We need a support for the levelling studs on a stone saw's leg frames. Each frame has a welded I-beam along its top: web 8 thick, flanges 200 wide and 10 thick, 200 clear between them. M16 studs stand in the upper flange in pairs, 58 to each side of the web's middle, and end flush with the flange's underside. They carry the rail on which the saw's bridge travels. As the bridge passes, each stud is pressed down with up to 7 kN, and the rail must not dip. Each beam has six pairs. Four stand between the legs and two over the end legs, which stop under the lower flange, so the upper flange has nothing under it at any pair. At the back of its travel the bridge presses the rear pair as hard as any. Fillet welds run along both corners of the web. The beam is welded and painted, and stands in spray. One piece goes on each side of the web at each of the four pairs between the legs: 960 a year.

Without support the flange is a cantilever. At 7 kN on a lever of 54, with about 124 mm of flange helping, it dips 7000 x 54³ / (3 x 210,000 x 10,300) = 0.17 mm each time the bridge passes, and the rail follows.

So a plate stands upright under each stud between the legs and ties both flanges to the web. It fills the space: 200 high, and 96 wide from the web's face to the flange's edge. The stud at 58 stands above it.

The pair over each rear leg gets the same plate on each side of the web. Without it the flange would dip by about 0.17 mm there too when the bridge is at the back. The beam's section is the same over the leg, so the plate fits unchanged. That makes four more a saw than the brief counts, 1200 a year in all. The front pair can stay bare. The bridge's front blocks stop 820 mm short of it, only 110 past the next pair, so each stud there gets at most 7 x 110 / 930 = 0.8 kN and the flange gives 0.02 mm, too little to matter on a stone saw.

It is laser-cut from 10 mm S235, which welds to the beam without special care. The two corners at the web are cut off by 12 x 12, so that the plate clears the beam's own fillet welds and seats on all three sides. It has no holes and no bends. It is the same either way up, so one cut shape serves both sides of both beams.

The part in OpenSCAD (millimetres):

```openscad
// Top beam stiffener.

$fn = 96;

H_W = 200;
H_FLANGE = 10;
H_WEB = 8;
TOP_H = 220;
GUSSET_T = 10;

half = TOP_H / 2 - H_FLANGE;
snipe = 12;

module stiffener() {
    corners = [
        [H_WEB / 2 + snipe, -half],
        [H_W / 2, -half],
        [H_W / 2, half],
        [H_WEB / 2 + snipe, half],
        [H_WEB / 2, half - snipe],
        [H_WEB / 2, snipe - half]
    ];
    rotate([90, 0, 0])
        linear_extrude(height = GUSSET_T, center = true)
            polygon(corners);
}

stiffener();
```
